A motor in a robot's wrist gets its power through a flat ribbon of three 3 mm strands, which must survive 115° of swing each way. The ribbon lies coiled between a fixed cap, 89 mm inside, and the part wanted here, which turns with the wrist. Seen from outside, the ribbon winds inward counter-clockwise. Heights run outward along the swing axis from the wrist's centre. A ring with a 48 mm bore and a 6 mm keyway, its floor 26 mm from the axis, ends at 40 mm and drives the part; it may be entered down to 33.5. A fixed sleeve of 52 mm bore follows from 41 to 71; six screw heads on its outer end, on a circle of 80 mm, stand up to 73.2. The cap's roof is at 86. The strands may flex to a radius of 24 mm. They then drop to the motor in a row 13 mm off the axis, on the side opposite the keyway, through a rubber grommet 44 mm across and 10 mm long. Make 300 a year.

The ribbon has to pass from a coil to the middle through a curved slot, which would need a costly mould. For 300 a year, printing in PA12 powder makes it in one piece without tooling.

The drum is 45 mm across, so a strand's middle lies at radius 24 where it flexes. A floor 2 mm thick, 87.5 mm across, begins at 74 mm and clears the sleeve's screw heads by 0.8 mm. Above it 10 mm remain to the cap's roof, for 9 mm of ribbon. A curved opening leads the ribbon through the drum and round a hollow post. That bend is tighter, but it turns with the spool and never flexes.

Below, a 51.5 mm journal runs in the sleeve, and a 47.5 mm spigot with one key enters the ring, both with 0.5 mm of play for printed faces. The grommet sits in a 44 mm bore against a step at 60 mm, and keeps any pull off the motor's plug.

The part in build123d (millimetres):

```python
"""Lead spool. Keyed into the ring (J5_GUIDE), it runs in the fixed sleeve (TRUNNION). The ribbon passes a slot in its drum."""

import math
from typing import NamedTuple
from build123d import *

LEAD = 0.8  # lead-in of seats and spigots
DRILL_POINT = 140
METRIC = {3: (0.5, 2.5, 3.4, 5.5, 2.5), 4: (0.7, 3.3, 4.5, 7, 3), 5: (0.8, 4.2, 5.5, 8.5, 4), 6: (1, 5, 6.6, 10, 5),
          8: (1.25, 6.8, 9, 13, 6), 10: (1.5, 8.5, 11, 16, 8), 12: (1.75, 10.2, 13.5, 18, 10), 16: (2, 14, 17.5, 24, 14)}


def above(z, x=0, y=0):
    return Plane((x, y, z), (1, 0, 0), (0, 0, 1))


def far(y, x=0, z=0):
    return Plane((x, y, z), (1, 0, 0), (0, 1, 0))


def polar(r, degrees):
    return r * math.cos(math.radians(degrees)), r * math.sin(math.radians(degrees))


class Holes(NamedTuple):
    """A pattern of holes that go into a face. kind: drilled, blind, tapped (blind), tapped through, reamed, seat (H7, with a lead-in) or sunk (flat floor)."""
    face: Plane
    spots: list
    d: float
    depth: float
    kind: str = "drilled"
    fine: float = 0  # the pitch of a fine thread

    @property
    def pitch(self):
        return self.fine or METRIC[self.d][0]

    @property
    def drill(self):
        if self.kind.startswith("tapped"):
            return self.d - self.fine if self.fine else METRIC[self.d][1]
        return self.d - (0.2 if self.d < 13 else 0.5) * (self.kind == "reamed")

    @property
    def drilled(self):
        """Depth of the drill's full diameter."""
        return self.depth + (2 * self.pitch if self.kind == "tapped" else self.kind == "reamed")

    def places(self, lift=0):
        return [self.face.location * Pos(x, y, lift) for x, y in self.spots]

    def section(self):
        r, core, point = self.d / 2, self.drill / 2, self.drill / 2 / math.tan(math.radians(DRILL_POINT / 2))
        mouth = [(0, 0), (r + LEAD, 0), (r, -LEAD)] if self.kind == "seat" else [(0, 0), (r, 0)]
        blind = [(core, -self.depth), (core, -self.drilled), (0, -self.drilled - point)]
        floor = blind if self.kind in ("tapped", "reamed") else blind[2:] if self.kind == "blind" else [(0, -self.depth)]
        return mouth + [(r, -self.depth)] + floor

    def threads(self):
        return [{"male": False, "d": self.d, "pitch": self.pitch, "from": list(a.position), "to": list(b.position)}
                for a, b in zip(self.places(), self.places(-self.depth))]


def seat(face, d, depth):
    return Holes(face, [(0, 0)], d, depth, "seat")


def sunk(face, d, depth, spots=((0, 0),)):
    return Holes(face, list(spots), d, depth, "sunk")


def outline(points, plane=Plane.XY, radius=0):
    """A polygon on a plane, its corners rounded."""
    face = Face(Wire.make_polygon(points))
    face = face if face.normal_at().Z > 0 else -face
    return plane * (face.fillet_2d(radius, face.vertices()) if radius else face)


def half_section(points, plane=Plane.XY):
    """Points (radius, height) beside the plane's normal, to be revolved."""
    return plane * outline(points, Plane.XZ)


THIN_BEARING = (60, 78, 10)  # steadies the wrist's far side
FORK_GAP = 54
TRUNNION = (92, 4, 70, 52, 80)  # flange across and thick, pilot, bore, screw circle
BARREL_SIDE = FORK_GAP - 2
J5_BEARING_SEAT = seat(far(BARREL_SIDE), THIN_BEARING[1], THIN_BEARING[2] + 1)
J5_BEARING_WAY = sunk(far(BARREL_SIDE - J5_BEARING_SEAT.depth), 71, 2.5)
J5_GUIDE_SEAT = sunk(J5_BEARING_WAY.face.offset(-J5_BEARING_WAY.depth), 58, 6.5)  # bored H7
J5_GUIDE = (59.6, 1.5, 48)  # its lip across and high, its bore
STRAND = 3
PRINT_WALL, PRINT_PLAY = 2, 0.5
SPOOL_BORE, SPOOL_DRUM, SPOOL_KEY = 42, 45, (6, 1.5)  # the key wide and high
SPOOL_FLOOR, CAP_BORE, CAP_ROOF = 76, 89, 86  # the ribbon lies between floor and roof
TAIL_GROMMET = (44, 50, 60)  # in the spool: across, from, to
RISER = (13, (-1.5, 3, 7.5), 10)  # the strands come up through it at this x and these y, and bend over with this radius
ENTRY_RADIUS = 11  # round a post in the drum and onto the drum; that part does not flex
COIL_RADII = (SPOOL_DRUM + STRAND) / 2, (CAP_BORE - STRAND) / 2
ENTRY_ANGLE = -math.degrees(math.acos((RISER[0] - ENTRY_RADIUS) / (COIL_RADII[0] - ENTRY_RADIUS)))
ENTRY_POST = polar(COIL_RADII[0] - ENTRY_RADIUS, ENTRY_ANGLE)
J5_GUIDE_Y = J5_GUIDE_SEAT.face.origin.Y

(seat_d, _, seat_end), shoulder, top = TAIL_GROMMET, J5_GUIDE_Y + J5_GUIDE[1], CAP_ROOF - PRINT_PLAY
spigot_r, journal, flange = ((d - PRINT_PLAY) / 2 for d in (J5_GUIDE[2], TRUNNION[3], CAP_BORE - 1))
low, under, slot = shoulder - J5_GUIDE_SEAT.depth + 1, SPOOL_FLOOR - PRINT_WALL, STRAND + PRINT_PLAY / 2
with BuildPart() as spool:
    revolve(half_section([(seat_d / 2 + 0.5, low), (spigot_r - 0.5, low), (spigot_r, low + 0.5), (spigot_r, shoulder), (journal, shoulder), (journal, under),
                          (flange, under), (flange, SPOOL_FLOOR), (SPOOL_DRUM / 2, SPOOL_FLOOR), (SPOOL_DRUM / 2, top), (SPOOL_BORE / 2, top),
                          (SPOOL_BORE / 2, seat_end), (seat_d / 2, seat_end), (seat_d / 2, low + 0.5)]), Axis.Z)
    with BuildSketch(above(low)):  # the key
        with Locations((-spigot_r, 0)):
            Rectangle(2 * SPOOL_KEY[1], SPOOL_KEY[0] - PRINT_PLAY)
    extrude(amount=shoulder - low)
    with BuildSketch(above(under, *ENTRY_POST)):
        Circle(ENTRY_RADIUS - slot / 2)
        Circle(ENTRY_RADIUS - slot / 2 - PRINT_WALL, mode=Mode.SUBTRACT)
    extrude(amount=top - under)
    with BuildSketch(above(SPOOL_FLOOR, *ENTRY_POST)):
        Rectangle(SPOOL_DRUM, SPOOL_DRUM, ENTRY_ANGLE, align=(Align.MIN, Align.MIN))
        Circle(ENTRY_RADIUS + slot / 2 + 1, mode=Mode.INTERSECT)
        Circle(ENTRY_RADIUS - slot / 2, mode=Mode.SUBTRACT)
    extrude(amount=top - SPOOL_FLOOR, mode=Mode.SUBTRACT)

result = spool.part
```
